Clamps the bearings of a small ball screw, and is also the end stop for the screw's nut.

- Housing thread M14 × 0.5, ending 0.6 mm short of the bearing
- Bearing face 3.2 mm inside the housing's end; the pair may be up to 0.24 mm narrow, which lets this part go in deeper
- Press only on the outer ring, 12 mm outside; everything within 10 mm turns
- A turning collar, 6.2 mm across, passes through the middle
- The nut, 11 × 13 mm, must always hit this part and never the housing
- Crash load 600 N, passed on to the outer ring
- Tightened from the housing's open end with a pin spanner
- 600 a year, in dry labs

Being the stop decides the length. The bearing lies 3.2 mm deep, so a 3.5 mm ring stands 0.3 mm proud. With the narrowest bearing pair it still stands 0.06 mm proud. An ordinary ±0.1 mm on the length would use that up, so the ring is turned to 3.5 mm +0.05/0, and the housing's 3.2 mm may be at most 0.05 mm over. That leaves 0.01 mm, and the nut cannot touch the housing.

A screwed ring clamps whatever width the bearings have. Its last 1 mm is a plain nose, 11.6 mm across, that reaches past the end of the thread with 0.4 mm to spare. A 0.5 mm recess, 10 mm wide, keeps it off the turning inner ring. The remaining land is 27 mm², so a crash puts 600 / 27 = 22 MPa on it.

The 7 mm bore clears the collar by 0.4 mm all round. Two blind spanner holes, 1.6 mm wide, leave the stop face otherwise whole. Free-cutting 303 stainless is turned and threaded from bar and needs no plating that would thicken the fine thread.

The model, in CadQuery:

```python
"""Bearing cap. M14 x 0.5.

z = 0 is the stop face with the spanner holes, which stands proud of the housing's end; the nose points up, to the bearing.
"""

import math
import cadquery as cq

EDGE = 0.3
RING_T = 3.5
RING_NOSE = 1
RING_PLAY = 0.4
SPANNER_D, SPANNER_DEPTH = 1.6, 1.6  # holes for pin spanners
DRILL_ANGLE = 140
END_OD = 12
END_LIP_D = 10
CAP_THREAD = 14
CAP_BORE = 7
CAP_PCD = 10.2
CAP_RECESS = 0.5


def ring_of(pcd, count, start=0):
    """Places on a bolt circle."""
    return [(pcd / 2 * math.cos(a), pcd / 2 * math.sin(a)) for a in (math.radians(start + 360 * k / count) for k in range(count))]


CAP_HOLES = ring_of(CAP_PCD, 2)


def drill_point(d):
    return d / 2 / math.tan(math.radians(DRILL_ANGLE / 2))


def drilled(d, depth):
    return (
        cq.Workplane("XZ")
        .polyline([(0, 0), (d / 2, 0), (d / 2, depth), (0, depth + drill_point(d))])
        .close()
        .revolve(360, (0, 0), (0, 1))
    )


nose = cq.Workplane("XY").circle((END_OD - RING_PLAY) / 2).extrude(RING_T)

ring = (
    cq.Workplane("XY")
    .circle(CAP_THREAD / 2)
    .extrude(RING_T - RING_NOSE)
    .faces("|Z")
    .edges()
    .chamfer(EDGE)
    .union(nose)
    .faces(">Z")
    .workplane(origin=(0, 0, RING_T))
    .cboreHole(CAP_BORE, END_LIP_D, CAP_RECESS)
)

for x, y in CAP_HOLES:
    ring = ring.cut(drilled(SPANNER_D, SPANNER_DEPTH).translate((x, y, 0)))

result = ring
```
